Each leg of a router bed ends in a plate that passes its load to a levelling foot standing beside the leg, where a spanner can reach it. The shop needs 900 plates a year.

- The leg is a 100 mm square tube, welded on top of the plate and closed at its upper end.
- Datum: the leg's centre. The foot's M16 stud stands 72 mm outward from it and carries a lock nut above the plate.
- Two gussets 10 mm thick run 40 mm outward from the leg's face, with their middles 36 mm either side of the centreline.
- Worst load on the foot: 9.5 kN upward.
- The whole bed is stress-relieved in a furnace.

The stud pushes up 22 mm outside the leg's face, so the plate bends there with 9,500 × 0.022 = 209 N·m. A 20 mm plate, 112 mm wide, sees 28 MPa even if the gussets carry nothing. The same thickness gives the M16 thread ten turns, so the stud screws into the plate itself and the nut only locks it.

The outline is 150 × 112 mm, set 17 mm outward. It leaves a ledge of 6 mm beside the leg and 8 mm behind it for the weld, and ends 2 mm beyond the gussets.

It is laser-cut from S235. The thread is then made in a jig, together with a plain 10 mm hole under the leg's centre. Without that hole the leg would be sealed when it goes into the furnace.

CAD program (CadQuery, mm):

```python
"""Foot plate. Under a leg; the plain hole vents the leg."""

import cadquery as cq

FOOT_PLATE, FOOT_PLATE_X, FOOT_X = (150, 112, 20), 17, 72  # from the leg's middle
radius = 6

plate = (
    cq.Workplane("XY")
    .center(FOOT_PLATE_X, 0)
    .rect(*FOOT_PLATE[:2])
    .extrude(FOOT_PLATE[2])
    .edges("|Z")
    .fillet(radius)
)

# Tapped M16 hole, at its thread's full diameter
plate = plate.faces(">Z").workplane(origin=(0, 0, 0)).pushPoints([(FOOT_X, 0)]).hole(16)

# Vent
plate = plate.faces(">Z").workplane(origin=(0, 0, 0)).hole(10)

result = plate
```
